A floor robot's dust bin is reached from above through a hinged lid; design that lid. Positions are from the floor under the wheel axle, front -y, z up.

- It closes the rear part of a round opening of radius 153.5, flush with a fixed front cover of radius 146 whose top is at z 96.
- The cover's edge runs from y -29 at z 93 to y -29.7 at z 96. Over the middle 208 mm it is cut back to y -31, for a slot that the lid continues to y -26.8.
- It rests on a ring of radius 143 to 144.5, top at z 93.
- It turns 92° about an axis at y -41, z 88.5.
- The hinge bracket's flat top lies at z 88, with six 2.2 mm screws at x 0 and ±28, y -22 and -10.5.
- Bin parts below reach z 92.1 between y -5 and 108.
- A 10 x 2 magnet in the deck at (0, 134), top z 88.7, must hold it shut upside down with 3 N.
- Fingers lift it at the rear.
- Needed: 100,000 a year.

The lid is a 3 mm ABS plate of radius 146, moulded in a polished tool to match the cover beside it. It weighs about 130 g.

The front edge decides whether it opens. It leans forward, from y -27.9 below to -28.6 on top. Its nearest corner then swings at √(13.1² + 4.5²) = 13.9 mm from the axis, and the cover's farthest corner lies at 13.6. With both edges upright the cover's corner would lie at 14.2 and they would clash. The edge is also set back by 1 to 2 mm over a length of 208.

Six bosses drop 5 mm to the bracket. A ring at (0, 134) holds a second 10 x 2 magnet. Upside down, the lid's 1.3 N acts about 88 mm from the hinge, or 0.11 N m. The magnets' 3 N at 175 mm give 0.53 N m.

The model, in CadQuery:

```python
"""Lid."""

import cadquery as cq

DRAFT = 1.0
TALL_DRAFT = 0.6
SCREW_PILOT, SCREW_BOSS = 1.7, 4.6  # thread-forming screws for plastics
DISC_R = 146
DISC_Z = 93
DISC_T = 3
SEAM_Y, SEAM_GAP, SEAM_LEAN = -29, 1.1, 0.7
SLOT_HALF, SLOT_Y0, SLOT_Y1 = 104, -31, -26.8
LID_BOSS_Z, LID_SCREWS = 88, [(x, y) for y in (-22, -10.5) for x in (-28, 0, 28)]
LID_MAGNET_Y = 134
MAGNET_D = 10
MAGNET_T = 2

disc = (
    cq.Workplane("XZ")
    .polyline([(0, DISC_Z), (DISC_R, DISC_Z), (DISC_R - 0.15, DISC_Z + DISC_T), (0, DISC_Z + DISC_T)])
    .close()
    .revolve(360, (0, 0, 0), (0, 1, 0))
    .faces(">Z")
    .edges()
    .fillet(1.6)
)

# All that lies ahead of the lid's edge, which leans forward so that the lid swings clear.
edge_y = SEAM_Y + SEAM_GAP
ahead_of_seam = (
    cq.Workplane("YZ")
    .polyline([
        (edge_y + SEAM_LEAN, DISC_Z - DISC_T),
        (edge_y - SEAM_LEAN, DISC_Z + DISC_T),
        (-260, DISC_Z + DISC_T),
        (-260, DISC_Z - DISC_T),
    ])
    .close()
    .extrude(260, both=True)
)

seam_slot = (
    cq.Workplane("XY", origin=(0, (SLOT_Y0 + SLOT_Y1) / 2, DISC_Z))
    .placeSketch(cq.Sketch().rect(2 * SLOT_HALF, SLOT_Y1 - SLOT_Y0).vertices().fillet(2))
    .extrude(DISC_T, taper=-DRAFT)
)

# Screw bosses, cored down to the wall that they stand on.
boss_tips = cq.Workplane("XY", origin=(0, 0, LID_BOSS_Z)).pushPoints(LID_SCREWS)
bosses = boss_tips.circle(SCREW_BOSS / 2).extrude(DISC_Z - LID_BOSS_Z, taper=-DRAFT)
pilots = (
    cq.Workplane("XY", origin=(0, 0, LID_BOSS_Z))
    .pushPoints(LID_SCREWS)
    .circle((SCREW_PILOT + 0.05) / 2)
    .extrude(5.3, taper=TALL_DRAFT)
)

magnet_plane = cq.Workplane("XY", origin=(0, LID_MAGNET_Y, DISC_Z))
magnet_post = magnet_plane.circle((MAGNET_D + 2.6) / 2).extrude(-(MAGNET_T + 0.3), taper=DRAFT)
magnet_pocket = (
    cq.Workplane("XY", origin=(0, LID_MAGNET_Y, DISC_Z))
    .circle((MAGNET_D + 0.2) / 2)
    .extrude(-(MAGNET_T + 0.3))
)

result = (
    disc
    .cut(ahead_of_seam)
    .cut(seam_slot)
    .union(bosses)
    .cut(pilots)
    .union(magnet_post)
    .cut(magnet_pocket)
)
```
